A slanted cable tray on the side of a robot's shoulder needs a lid that fitters can take off to lay in the harness. Taking the shoulder axis and the tray's rim plane as datum, the rim is a band 130 mm wide with a rounded end about the axis, running at 49.5° down to the rear into a foot whose upright edge is 280 mm behind and 137 to 247 mm below the axis; the rim's flange is 16 mm wide. The harness is an 18 mm bundle whose top stands 18 mm above the rim, and it needs room to shift as the arm turns. Expect chips, coolant mist and the odd knock, at 400 pieces a year.

Depth comes first: the bundle stands 18 mm above the rim, so I give 27 mm inside, which leaves 9 mm for it to move. With a 5 mm roof the cover is 32 mm high.

It follows the tray's outline, a shape with curved walls that sand casting in A356 gives directly. It is moulded open side down with 3° draft, and only the rim is faced. The rim goes on with liquid gasket, as the screws stand up to 186 mm apart and a dry joint would let coolant mist in. The side walls are 6 mm thick.

Seven M5 screws hold it, 7.5 mm inside the edge, where they fall on the tray's flange. Full-height bosses would need long screws, so the wall steps in round each screw in a scallop of 20 mm radius. This leaves a pad 6 mm thick, spot-faced to 4.5, on which an M5 x 16 bears. The scallops open outward by 2 mm toward the top, so the pattern still draws and a key reaches every head.

CAD program (build123d, mm):

```python
"""Duct cover, the tray's lid.

X points forward, Y down and Z out from the robot. The shoulder axis stands at X 150, Y -565, and the tray's rim plane at Z 18.
"""

import math
from collections import namedtuple
from functools import cache
from build123d import *

Screws = namedtuple("Screws", "size length z grip spots way sunk seat", defaults=(1, 0, None))
Bore = namedtuple("Bore", "frame z steps")
DOWN = Rot(180, 0, 0)
HERE = Location()
SHOULDER_AHEAD, SHOULDER_HEIGHT = 150, 565
DRAFT = 1.2
CLEARANCE = {3: 3.4, 4: 4.5, 5: 5.5, 6: 6.6, 8: 9, 10: 11, 12: 13.5, 16: 17.5, 20: 24}
COUNTERBORE = {3: 6.5, 4: 8, 5: 10, 6: 11, 8: 15, 10: 18, 12: 20, 16: 26, 20: 44}
COVER_WALL = 5
DUCT_DEEP, DUCT_COVER_DEEP, DUCT_SCALLOP = 18, 32, 20
DUCT_ANGLE, DUCT_RUN, DUCT_HALF, DUCT_FLANGE = 49.5, 150, 65, 16
DUCT_FOOT = (-130, 318, 428)  # rear, bottom and top of the duct's lower end


def outline(corners):
    """A sketch through corners (u, v) or (u, v, radius)."""
    turn = sum(a[0] * b[1] - b[0] * a[1] for a, b in zip(corners, [*corners[1:], corners[0]]))
    with BuildSketch() as shape:
        Polygon(*[c[:2] for c in corners[::1 if turn > 0 else -1]], align=None)
        for u, v, *radius in corners:
            if any(radius):
                fillet(shape.vertices().sort_by_distance((u, v, 0))[0], radius[0])
    return shape.sketch


def drafted(sketch, z0, z1, parting, edges=(0, 0), frame=HERE, draft=DRAFT):
    """A cast lump from z0 to z1 that is widest at the parting; edges are the radii round its two ends."""
    parting = min(max(parting, z0), z1)
    face = Pos(0, 0, parting) * sketch.face()
    with BuildPart() as lump:
        if z1 > parting:
            extrude(face, z1 - parting, taper=draft)
        if z0 < parting:
            extrude(-face, parting - z0, taper=draft)
        for end, radius in zip((0, -1), edges):
            if radius:
                fillet(lump.faces().sort_by(Axis.Z)[end].edges(), radius)
    return frame * lump.part


def side_view(corners):
    """A sketch from corners (x, z) with z as height; the sketch's own Y points down."""
    return outline([(x, -z, *more) for x, z, *more in corners])


def spun(points, frame=HERE):
    """A body of revolution about Z through points (radius, z)."""
    with BuildPart() as body:
        revolve(Plane.XZ * outline(points), Axis.Z)
    return frame * body.part


def bored(bore):
    """What a stepped bore takes away."""
    points, z = [(0, bore.z)], bore.z
    for diameter, end, *lead in bore.steps:
        way = math.copysign(1, end - z)
        points += [(diameter / 2 + lead[0], z), (diameter / 2, z + way * lead[0])] if lead else [(diameter / 2, z)]
        points.append((diameter / 2, z := end))
    return spun([*points, (0, z)], bore.frame)


def cut(*features):
    """Takes features, or lists of them, out of the part that is being built."""
    add([tool for feature in features for tool in (feature if isinstance(feature, list) else [feature])], mode=Mode.SUBTRACT, clean=False)


def seats(screws, frame=HERE):
    return [frame * Pos(u, v, screws.z) * (HERE if screws.way > 0 else DOWN) for u, v in screws.spots]


def clearance_holes(screws, *frames, past=1):
    steps = [(screws.seat or COUNTERBORE[screws.size], 0), (CLEARANCE[screws.size], -screws.grip - past)]
    hole = bored(Bore(HERE, screws.sunk, steps[not screws.sunk:2 if screws.grip else 1]))
    return [seat * hole for frame in frames or [HERE] for seat in seats(screws, frame)]


def on_duct(along, across):
    """A place on the duct, measured from the shoulder's axis."""
    return tuple(Vector(SHOULDER_AHEAD, SHOULDER_HEIGHT) + Vector(-along, across).rotate(Axis.Z, DUCT_ANGLE))[:2]


def duct_plan(inset):
    half, (rear, low, high) = DUCT_HALF - inset, DUCT_FOOT
    meets = lambda side, z: (on_duct(0, side)[0] - (on_duct(0, side)[1] - z) / math.tan(math.radians(DUCT_ANGLE)), z)
    return side_view([(*on_duct(-half, half), half - 1), (*on_duct(-half, -half), half - 1), (*meets(-half, low + inset), 60 - inset),
                      (rear + inset, low + inset, 26 - inset), (rear + inset, high - inset, 26 - inset), (*meets(half, high - inset), 20 + inset)])


def duct_spots(inset):
    """The places of the cover's screws, that far inside the duct's edge."""
    spots = [*[on_duct(along, side * (DUCT_HALF - inset)) for along in (5, DUCT_RUN) for side in (-1, 1)], on_duct(inset - DUCT_HALF, 0),
             (DUCT_FOOT[0] + inset, 373), (-68, DUCT_FOOT[1] + inset)]
    return [(x, -z) for x, z in spots]


def duct_scallops(grow, floor):
    top = DUCT_DEEP + DUCT_COVER_DEEP
    return [Pos(*spot) * spun([(0, floor), (DUCT_SCALLOP + grow, floor), (DUCT_SCALLOP + grow + 2, top), (0, top)]) for spot in duct_spots(DUCT_FLANGE - 1 - DUCT_SCALLOP)]


@cache
def duct_cover_skin():
    with BuildPart() as cover:
        add(drafted(duct_plan(0), DUCT_DEEP, DUCT_DEEP + DUCT_COVER_DEEP, 0, (0, 6), draft=3))
        cut(duct_scallops(0, DUCT_DEEP + COVER_WALL + 1))
    return cover.part


DUCT_COVER_SCREWS = Screws(5, 16, DUCT_DEEP + 4.5, 4.5, duct_spots(7.5), sunk=3)


def duct_cover_room():
    with BuildPart() as room:
        add(drafted(duct_plan(COVER_WALL + 1), DUCT_DEEP, DUCT_DEEP + DUCT_COVER_DEEP - COVER_WALL, 0, (0, 3), draft=3))
        cut(duct_scallops(COVER_WALL + 1, DUCT_DEEP))
    return room.part


with BuildPart() as cover:
    add(duct_cover_skin())
    cut(duct_cover_room())
    cut(clearance_holes(DUCT_COVER_SCREWS))

result = cover.part
```
